- Needed: 3,000 a year, two for each chiller.
- Job: fill one water channel of a flat cooling plate, pass heat from the water to the plate's two skins, and keep the skins apart under clamping.
- Datum: middle of the channel's length and width, on the lower skin.
- The channel is 42 wide and 15 high between two 1 mm stainless skins. Its end walls stand 114 from the middle. Water enters or leaves through a 12 mm hole in one end wall and crosses to the next channel at the other end.
- A probe reaches to 100 in one channel, a boss to 108 in another.
- Four Peltier modules, 40 x 40, press on each skin, centred across the channel at 24 and 72 either side of the middle. Their pressure is 0.93 MPa at most.
- Medium: water or 20% glycol, 6 L/min, 15 to 50 °C. Copper and aluminium are forbidden.

The skins are only 1 mm thick and are pressed from both sides, so this part is a support as much as a heat exchanger. A folded strip does both: its upright walls carry the load, and its flat folds give the skins a surface to braze to. It is stainless steel 304, since copper and aluminium are barred.

The strip is 0.25 thick with a wall every 1 mm. The walls see 0.93 x 1 / 0.25 = 3.7 MPa. Even with hinged edges they would buckle only near 0.9 x 193,000 x (0.25 / 15)² = 48 MPa.

Stainless conducts poorly, so the heat passes mainly through the few millimetres of wall nearest each skin. Close spacing puts many such roots in the water.

With 41 walls the pack is 40.25 wide and backs the full width of a module. Its length of 186 covers the 184 of the module row. That leaves 21 free at each end, or 15 at the boss, where the water spreads across the gaps and the probe has room.

CAD program (CadQuery, mm):

```python
"""Plate fin. Folded strip: takes heat from the water and carries the modules' clamping load.

The origin is at one end of the strip, in the middle of the first wall's thickness, on the lower skin.
The brief's datum lies at (20, 93, 0); y runs along the channel.
"""

import cadquery as cq

PLATE_H = 15
WAVE_T = 0.25
WAVE_PITCH = 1
WAVES = 41
WAVE_L = 186

gaps = (
    cq.Workplane("XZ")
    .pushPoints([(i * WAVE_PITCH + WAVE_T / 2, WAVE_T if i % 2 else -WAVE_T) for i in range(WAVES - 1)])
    .rect(WAVE_PITCH - WAVE_T, PLATE_H, centered=False)
    .extrude(-WAVE_L)
)

fin = (
    cq.Workplane("XZ", origin=(-WAVE_T / 2, 0, 0))
    .rect((WAVES - 1) * WAVE_PITCH + WAVE_T, PLATE_H, centered=False)
    .extrude(-WAVE_L)
    .cut(gaps)
)

result = fin
```
